Needed: the rod of a single-acting lift cylinder with a 50 mm bore.
- It pushes with up to 37 kN over a 180 mm stroke. The load's weight drives it back.
- It slides through a gland 38 mm long, which has a guide, an O-ring and a wiper for a 40 mm rod. The gland is fitted from the piston's end.
- Drawn in, the piston's face is 180 mm from the gland's inner end, and the load's pin is 25 mm beyond its outer end.
- The piston has an M12 x 1.5 thread, 19.5 mm deep.
- The pin is 20 mm and turns in two bushes, 23 mm outside and 15 mm long, that sit in the rod.
- There is 30 mm free beyond the pin's centre.
- Swarf and damp settle on the rod. 2,000 a year.

Adding up stroke, gland and pin gives 243 mm from the piston's face to the eye. The rod runs on 20 mm past that.

With a 40 mm rod I don't need a separate welded eye. A 23 mm hole reamed straight across leaves about 8.5 mm on each side, and the two bushes bear 37,000 / (20 x 30) = 62 MPa. Buckling is no concern at this thickness.

The lower end steps down to an M12 stud, 17 mm long, with a thread relief so that the piston seats on the shoulder. The push goes through that shoulder; the stud only keeps the piston on. A 3 mm chamfer on the shoulder leads the gland's seals on.

I use C45 bright bar, ground to 39.9 mm and hard chromed, so that grit and rust don't spoil the running surface.

CAD program (FreeCAD, mm):

```python
"""Ram. The gland goes on from the stud's end, so that its seals don't pass the eye."""

import FreeCAD as App
import Part
from FreeCAD import Vector

PIN_PLAY = 0.1
BUSH_D = 23
RAM_D = 40
RAM_L = 243
RAM_NOSE = 20
RAM_THREAD = 12
RAM_THREAD_L = 17
RAM_RELIEF = (9.7, -3, 3)


def groove(root, start, width, mouth):
    """What a groove takes out of a shaft of the diameter mouth."""
    base = Vector(0, 0, start)
    return Part.makeCylinder(mouth / 2, width, base).cut(
        Part.makeCylinder(root / 2, width, base)
    )


stud = Part.makeCylinder(
    RAM_THREAD / 2, RAM_THREAD_L, Vector(0, 0, -RAM_THREAD_L)  # M12 x 1.5
)
end_edges = [e for e in stud.Edges if e.BoundBox.ZMax < -RAM_THREAD_L / 2]
stud = stud.makeChamfer(1, end_edges)
stud = stud.cut(groove(*RAM_RELIEF, RAM_THREAD))

eye = Part.makeCylinder(
    BUSH_D / 2, 2 * RAM_D, Vector(0, -RAM_D, RAM_L), Vector(0, 1, 0)
)

ram = Part.makeCylinder((RAM_D - PIN_PLAY) / 2, RAM_L + RAM_NOSE)
rims = [e for e in ram.Edges if isinstance(e.Curve, Part.Circle)]
ram = ram.makeChamfer(3, rims)
ram = ram.fuse(stud).cut(eye).removeSplitter()

result = ram
Part.show(result)
```
